- Skirt of a pressure cooker's lid: it hooks under the pot and holds the lid down. Heights are from the hob; angles run anticlockwise from the long handle, lid shut.
- Lid above: edge at 147.5, outside radius 112, 1.5 mm thick; permanent joint.
- Pot: six lugs, tips at radius 109.5, undersides at 140.6, from 1.8° to 28.2° and every 60°; the first one's tip slopes off from 23° to 29.5°. Between them the flange has radius 105. The lid drops on 30° anticlockwise of shut.
- Thrust: 6.9 kN at proof pressure.
- Lock pin: 4 mm, radial, at 0°, height 140.7.
- Turning stop: a block 6.4 × 4.4 mm, corners 1.5, at 210°, height 140.3, fixed in the skirt.
- Gasket: inside the skirt, radius 110.5, its outer band from 144 to 147.7. As a last resort it must bulge out and vent, away from the handle.
- The press can't form undercuts; side piercing is possible.
- 200,000 a year, polished.

Six inward lugs share the thrust, 1.15 kN each. They reach in to radius 105.5, which gives 4 mm of overlap with the pot's lugs and still clears its flange. Each has a flat top about 34 mm wide and, with its sloping ends, still passes through the pot's gaps, about 61 mm wide. Their tops lie at 140.5, 0.1 mm under the pot's lugs.

Folding lugs inward would trap the part on its punch. The rim is therefore drawn as a cup, open at the top, with six ridges raised in its floor. Punching out the floor leaves the ridges as lugs. Their ends slope down at 32°, so a punch can cut them.

It is 1.5 mm 304, to match the lid for a butt weld and a common polish. Side cams pierce the rest: a 4.2 mm hole for the pin, a slot with 0.1 mm of play for the stop, and a window 20 mm wide at about 105°, between two lugs, for the gasket.

The model, in CadQuery:

```python
"""Lid rim."""

from math import cos, radians, sin, tan
import cadquery as cq

LID_T = 1.5
MOUTH_R = 100
FLANGE_Z = 140.6
LUGS = 6
LID_LUG_AT, LID_LUG_W, RAMP, RAMP_R = 14.3, 37, 32, 5  # each lug is left from a ridge in the cup's floor, and ramps down at both ends
LID_LUG_ANGLES = [LID_LUG_AT + k * 360 / LUGS for k in range(LUGS)]
LID_LUG_R, LID_LUG_Z = 105.5, FLANGE_Z - 0.1
FOLD_Z = LID_LUG_Z + LID_T
STOP_AT = 210
STOP_Z = 140.3
STOP_W = 6.4
STOP_H = 4.4
STOP_CORNER = 1.5
STOP_PLAY = 0.1
WINDOW_ASIDE, WINDOW_W, WINDOW_H = 28, 20, 4.5  # gasket relief between two lugs, square to the stop
LID_R = 112
SKIRT_Z = 135
SKIRT_R = LID_R - LID_T
SEAM_Z, SEAM_GAP = 147.5, 0.2  # lugs under the shoulder would lock the lid on its punch, so the rim is pressed apart and laser welded on here
CUP_Z = SKIRT_Z - 4  # floor of the cup that the rim is cut from
PIN_D = 4
PIN_Z = 140.7
SKIRT_HOLE = PIN_D + 0.2


def mirrored(*half):
    """The closed corners of a symmetric outline, from its right half."""
    return [*half, *[(-x, y) for x, y in reversed(half)], half[0]]


def polar(radius, angle):
    return -radius * sin(radians(angle)), radius * cos(radians(angle))


def facing(angle, radius, z):
    """A workplane on a round wall that looks outward, with its y axis up."""
    return cq.Workplane(cq.Plane((*polar(radius, angle), z), (*polar(1, angle + 90), 0), (*polar(1, angle), 0)))


def rounded(width, height, radius):
    """A rectangle with round corners."""
    return cq.Sketch().rect(width, height).vertices().fillet(radius)


def rim_cup(inset):
    """The cup that the rim is cut from, so far inside its outer face. Six ridges in its floor become the lugs."""
    z = LID_LUG_Z - LID_T + inset
    half = LID_LUG_W / 2 + inset * tan(radians(RAMP / 2))
    run = (z - CUP_Z + 1) / tan(radians(RAMP))
    ridge = (
        cq.Sketch()
        .polygon(mirrored((half, z), (half + run, CUP_Z - 1)))
        .vertices(">Y")
        .fillet(RAMP_R + inset)
    )
    cup = (
        cq.Workplane("XY", origin=(0, 0, CUP_Z + inset))
        .transformed(rotate=(0, 0, LID_LUG_AT))
        .circle(LID_R - inset)
        .extrude(30)
    )
    for angle in LID_LUG_ANGLES[:LUGS // 2]:
        cup = cup.cut(facing(angle, 0, 0).placeSketch(ridge).extrude(LID_R + 1, both=True))
    cup = cup.faces("<Z").edges("%LINE").fillet(RAMP_R - inset)
    wall = cup.faces("%CYLINDER").sort(lambda face: face.Area())[-1]
    return wall.edges().filter(lambda edge: edge.Center().z < FOLD_Z).fillet(2 * LID_T - inset)


def rim_opening():
    """What is punched out of the cup's floor."""
    lug = mirrored((LID_LUG_W / 2 - 2, MOUTH_R), (LID_LUG_W / 2 + 10, LID_R - 4), (LID_LUG_W / 2, LID_R + 5))
    return (
        cq.Sketch()
        .circle(SKIRT_R - 2)
        .push([cq.Location(cq.Vector(0, 0, 0), cq.Vector(0, 0, 1), angle) for angle in LID_LUG_ANGLES])
        .polygon(lug, mode="s")
        .reset()
        .circle(LID_LUG_R)
        .clean()
    )


rim = rim_cup(0).cut(rim_cup(LID_T))
rim = rim.intersect(
    cq.Workplane("XY", origin=(0, 0, SKIRT_Z)).circle(LID_R + 1).extrude(SEAM_Z - SEAM_GAP - SKIRT_Z)
)
rim = rim.cut(
    cq.Workplane("XY", origin=(0, 0, CUP_Z)).placeSketch(rim_opening()).extrude(SEAM_Z - CUP_Z)
)
rim = rim.cut(
    facing(STOP_AT - 90, MOUTH_R, SEAM_Z)
    .center(-WINDOW_ASIDE, 0)
    .placeSketch(rounded(WINDOW_W, 2 * WINDOW_H, 1.5))
    .extrude(LID_R - MOUTH_R)
)
rim = rim.cut(
    facing(STOP_AT, LID_R, STOP_Z)
    .placeSketch(rounded(STOP_W + STOP_PLAY, STOP_H + STOP_PLAY, STOP_CORNER))
    .extrude(2 * LID_T, both=True)
)
rim = rim.cut(facing(0, LID_R, PIN_Z).circle(SKIRT_HOLE / 2).extrude(2 * LID_T, both=True))

result = rim
```
